- Locks a camera's winding rack when one frame has passed. Datum: right wall of a channel 4.15 mm wide, at its floor, on the line of the rack's saw teeth. X right, Y back. The channel's left side is open from Y 3.2 to 16.1, and behind Y 22.1.
- Rack: crosses 1.25 to 2.8 mm above the floor. Its teeth are 0.35 mm deep at 0.4 mm pitch and open forward. Locked, it pushes right with up to 40 N.
- Travel: 1.95 mm back to lock.
- Feeler, 2.3 to 2.8 mm up: its step at Y 17.8, X -1.65 to -1.35, holds the slide until it swings away. Its ear, rear face at Y 22.4, X -1.35 to +0.55, must be drawn forward with the slide.
- Striker, at the rack's level: when fired, its cam edge at X -9, Y 5.0 must draw the slide out.
- Spring: 2.6 mm coil at X -6.85, fixed end at Y 17.6, 0.35 N at 8 mm long.
- A plate covers all this 2.9 mm up.
- 200,000 a year.

The slide must pass under the rack and striker yet reach up to both, so it has two levels: a low bar 1.05 mm thick that runs 0.15 mm beneath them, and taller features that stand up where they work. Moulded acetal slides dry and forms them all in one piece.

The bar is 4 mm wide, close to its channel. At the front a raised head carries ten saw teeth. Under 40 N they share 10 x 0.31 x 1.55 = 4.8 mm², or 8 MPa. Their sloped sides let the rack push them out on its way back.

A side arm ends in a 1.4 mm peg for the striker's cam. Two lugs meet the feeler: the front one pushes its step, with 0.15 mm of play, and the rear one pulls its ear, so one movement withdraws both parts. A raised arm at the back takes the spring beside the channel, where the bar leaves no room.

The part in OpenSCAD (millimetres):

```openscad
/*
Metering slide. The feeler's step holds it back. Tripped, it locks the rack until the fired striker draws it and the feeler out.

Drawn from the camera's origin: the brief's datum lies at X 85.05, Y 12.6, Z 1.5.
*/

$fn = 96;
eps = 0.01;

WALL = 1.5;
RAIL = 2.7;
LAYER = [2.75, 4.3];
METER_X = [81, 85];
METER_Y = [9.35, 36.3];
METER_TRAVEL = 1.95;
CAM_PIN = [76, 16.9, 1.4];
METER_SPRINGS = [[78.2, 90.5], [30.2, 38.2]];
LOCK_Y = 12.6;
LOCK_PITCH = 0.4;
LOCK_TOOTH = 0.35;
TRIP = [83.4, 30.4];
TRIP_GAP = 0.15;
FEELER_EAR = 35;

low = [WALL + 0.05, RAIL - 0.1];
tall = [WALL + 0.05, LAYER[1]];
head = LOCK_Y - METER_TRAVEL;
spring = METER_SPRINGS[0][0];
seat = METER_SPRINGS[1][1];
x = CAM_PIN[0];
y = CAM_PIN[1];
d = CAM_PIN[2];

function about(middle, size) = [middle - size / 2, middle + size / 2];

// A block between limits.
module pad(x, y, z) {
    translate([x[0], y[0], z[0]])
        cube([x[1] - x[0], y[1] - y[0], z[1] - z[0]]);
}

module teeth() {
    leg = LOCK_TOOTH - 0.04;
    translate([0, 0, low[1] - eps])
        linear_extrude(LAYER[1] - low[1] + eps)
            for (k = [1:10])
                translate([METER_X[1] + 0.03 - k * LOCK_PITCH, head])
                    polygon([[0, -eps], [leg, -eps], [leg, 0], [0, leg]]);
}

// rides on the striker's cam
module pin() {
    translate([x, y, low[0]])
        cylinder(d = d, h = tall[1] - tall[0]);
}

union() {
    pad(METER_X, METER_Y, low);
    pad(METER_X, [METER_Y[0], head], tall);
    teeth();
    pad([x - 1, METER_X[0] + eps], about(y, d + 0.2), low);
    pin();
    // one lug pushes the feeler's step, the other pulls its ear
    pad([TRIP[0], METER_X[1]], [28.9, TRIP[1] - TRIP_GAP], tall);
    pad([METER_X[1] - 1, METER_X[1]], [FEELER_EAR + 0.1, METER_Y[1]], tall);
    pad([spring + 1.5, METER_X[0] + 0.5], [FEELER_EAR, seat + 1.5], low);
    // the spring seat and its foot, which runs into the arm
    pad(about(spring, 3), [seat, seat + 1.5], tall);
    pad([spring, METER_X[0]], [seat, seat + 1.5], low);
}
```
